A robot's wrist bends in a fork. On its right side this hollow pivot carries the wrist while a drive shaft turns inside it. Distances run outward from the wrist centre along the bending axis. The wrist has a Ø28 bore, open to within 23 mm of the centre, and a face at 36 mm with four M3 threads on Ø36. The fork's ball bearing, 45 × 58 × 7, sits at 45 to 52 mm. The shaft runs in two bearings, 8 × 19 × 6, at 25 to 31 and 46 to 52 mm. A flat cap closes the end at 52 mm, and the gears always push the shaft toward it. The side load reaches about 1,100 N; we build 400 a year.

The pivot has to keep two bearing systems on one axis, so it is turned from C45 bar with the Ø45 journal and the Ø19 bore finished in one chucking.

A spigot of Ø27.96 slides into the wrist's bore and centres the piece. Behind it a Ø48 shoulder bears on the wrist's face at 36 mm and stops the fork's bearing at 45 mm. Four 3.4 mm holes run lengthwise through the wall between bore and journal, so the same long M3 screws hold cap and trunnion to the wrist.

The bore takes both shaft bearings from the outer end. At its inner end a lip with a Ø16 opening catches only the outer ring. The lip's face lies at 24.8 mm, 0.2 short of the bearing, so the cap can never clamp the pair. The gears' push settles the shaft against the cap, so the float doesn't disturb the mesh. All the entering edges have 0.5 mm chamfers.

The part in build123d (millimetres):

```python
"""Trunnion."""

import math
from typing import NamedTuple
from build123d import *

PLAY = 0.04  # taken off every spigot that slides into its bore
LEAD_IN = 0.5
PITCH = {2.5: 0.45, 3: 0.5, 4: 0.7, 5: 0.8, 6: 1, 8: 1.25, 10: 1.5, 12: 1.75, 16: 2}
TAP_DRILL = {3: 2.5, 4: 3.3, 5: 4.2, 6: 5, 8: 6.8, 10: 8.5, 12: 10.2, 16: 14}
CLEAR = {3: 3.4, 4: 4.5, 5: 5.5, 6: 6.6, 8: 9, 10: 11, 12: 13.5, 16: 18}


def facing(way, at, centre=(0, 0)):
    """A face that looks along way ("+X" to "-Z") and lies at that coordinate. centre: its origin in the other two coordinates, in their order."""
    k = "XYZ".index(way[1])
    origin, normal = list(centre), [0, 0, 0]
    origin.insert(k, at)
    normal[k] = 1 if way[0] == "+" else -1
    along = {"+X": (0, 1, 0), "-X": (0, -1, 0), "+Y": (-1, 0, 0)}.get(way, (1, 0, 0))
    return Plane(origin, along, normal)


def polar(r, degrees):
    return r * math.cos(math.radians(degrees)), r * math.sin(math.radians(degrees))


def ring(d, count, first=0):
    return [polar(d / 2, first + k * 360 / count) for k in range(count)]


def rect(u0, u1, v0, v1, r=0):
    return [(u0, v0, r), (u1, v0, r), (u1, v1, r), (u0, v1, r)]


def bends(corners):
    """For each corner (u, v, radius) of a polygon: where its round begins, its middle and where it ends, or the sharp corner alone."""
    for k, corner in enumerate(corners):
        here, r = Vector(*corner[:2]), corner[2] if len(corner) > 2 else 0
        a, b = ((Vector(*corners[i % len(corners)][:2]) - here).normalized() for i in (k - 1, k + 1))
        half = math.acos(max(-1, min(1, a.dot(b)))) / 2
        yield (here + a * (r / math.tan(half)), here + (a + b).normalized() * (r / math.sin(half) - r), here + b * (r / math.tan(half))) if r else (here,)


def outline(corners):
    """The closed outline of a polygon with rounded corners."""
    turns, edges = list(bends(corners)), []
    for turn, following in zip(turns, turns[1:] + turns[:1]):
        if len(turn) == 3:
            edges.append(Edge.make_three_point_arc(*turn))
        if (following[0] - turn[-1]).length > 1e-5:
            edges.append(Edge.make_line(turn[-1], following[0]))
    return Wire(edges)


def sketch(corners, plane=Plane.XY):
    face = Face(outline(corners))
    return plane * (face if face.normal_at().Z > 0 else Face(outline(corners[::-1])))


def rod(d, z0, z1, plane=Plane.XY, at=(0, 0)):
    return Solid.make_cylinder(d / 2, abs(z1 - z0), Plane(plane.from_local_coords((*at, min(z0, z1))), plane.x_dir, plane.z_dir))


class Holes(NamedTuple):
    """Holes of one size in a face. Tapped holes have the thread's size and depth; fine is its pitch, if it isn't coarse."""
    face: Plane
    at: list
    d: float
    depth: float
    through: bool = False
    fine: float = 0

    @property
    def pitch(self):
        return self.fine or PITCH[self.d]

    @property
    def core(self):
        return self.d - self.fine if self.fine else TAP_DRILL[self.d]

    def places(self, above=0):
        return [self.face.location * Pos(u, v, above) for u, v in self.at]


class Flat(NamedTuple):
    """A face that is milled flat within an outline, from height above."""
    face: Plane
    corners: list
    height: float


def drill(*patterns):
    add([rod(p.d, -p.depth, 0.01, p.face, at) for p in patterns for at in p.at], mode=Mode.SUBTRACT)


def turn(profile, plane=Plane.XY, mode=Mode.ADD):
    """Revolves a profile of (radius, height) about the plane's normal, in the part that is being built."""
    revolve(plane * sketch(profile, Plane.XZ), Axis(plane.origin, plane.z_dir), mode=mode)


class Key(NamedTuple):
    """A parallel key DIN 6885 A, on +x of its shaft. A screw in the shaft's end clamps the hub against a shoulder, so that it can't work on the key."""
    shaft: int
    width: int
    length: int
    in_shaft: float
    in_hub: float
    from_end: float
    screw: int

    @property
    def corners(self):
        return rect(-self.width / 2, self.width / 2, -self.length / 2, self.length / 2, self.width / 2)

    @property
    def top(self):
        return self.shaft / 2 + self.in_hub

    @property
    def keyway(self):
        return rect(0, self.top, -self.width / 2, self.width / 2)

    def seat(self, end, way=1):
        """In a shaft that ends at that height, and points that way."""
        return Flat(facing("+X", self.shaft / 2 - self.in_shaft, (0, end - way * self.from_end)), self.corners, self.in_shaft)

    def end_tap(self, end, way=1):
        return Holes(facing("+Z" if way > 0 else "-Z", end), [(0, 0)], self.screw, 2 * self.screw + 2)


WRIST_KEY = Key(8, 2, 8, 1.2, 1, 5.5, 3)
SMALL_SHAFT = WRIST_KEY.shaft
SUPPORT_BEARING = (45, 58, 7)  # 6809
WRIST_HALF = 36
TRUNNION_PILOT = 28
TRUNNION_BOLTS = ring(36, 4, 45)
SHAFT_BEARING = (SMALL_SHAFT, 19, 6)  # 698-2RS; they keep the mitre gears' grease in the wrist
TRUNNION_START = 23.5
TRUNNION_END = 52
BEARING_LIP = 16
SHAFT_BEARINGS_AT = (25, TRUNNION_END - SHAFT_BEARING[2])
END_FLOAT = 0.2  # the lip stands clear, so that the cap never clamps the bearings; the gears' thrust keeps the shaft against the cap
LIP_AT = SHAFT_BEARINGS_AT[0] - END_FLOAT
SUPPORT_AT, SUPPORT_SHOULDER = TRUNNION_END - SUPPORT_BEARING[2], 48
TRUNNION_HOLES = Holes(facing("+Z", TRUNNION_END), TRUNNION_BOLTS, CLEAR[3], TRUNNION_END - WRIST_HALF, True)
TRUNNION = [(BEARING_LIP / 2, TRUNNION_START), ((TRUNNION_PILOT - PLAY) / 2 - LEAD_IN, TRUNNION_START), ((TRUNNION_PILOT - PLAY) / 2, TRUNNION_START + LEAD_IN), ((TRUNNION_PILOT - PLAY) / 2, WRIST_HALF),
            (SUPPORT_SHOULDER / 2, WRIST_HALF), (SUPPORT_SHOULDER / 2, SUPPORT_AT), (SUPPORT_BEARING[0] / 2, SUPPORT_AT), (SUPPORT_BEARING[0] / 2, TRUNNION_END - LEAD_IN), (SUPPORT_BEARING[0] / 2 - LEAD_IN, TRUNNION_END),
            (SHAFT_BEARING[1] / 2 + LEAD_IN, TRUNNION_END), (SHAFT_BEARING[1] / 2, TRUNNION_END - LEAD_IN), (SHAFT_BEARING[1] / 2, LIP_AT), (BEARING_LIP / 2, LIP_AT)]


def way(body, frame, *points):
    return [(body, (frame * Pos(*point)).position) for point in points]


with BuildPart() as trunnion:
    turn(TRUNNION)
    drill(TRUNNION_HOLES)

result = trunnion.part
```
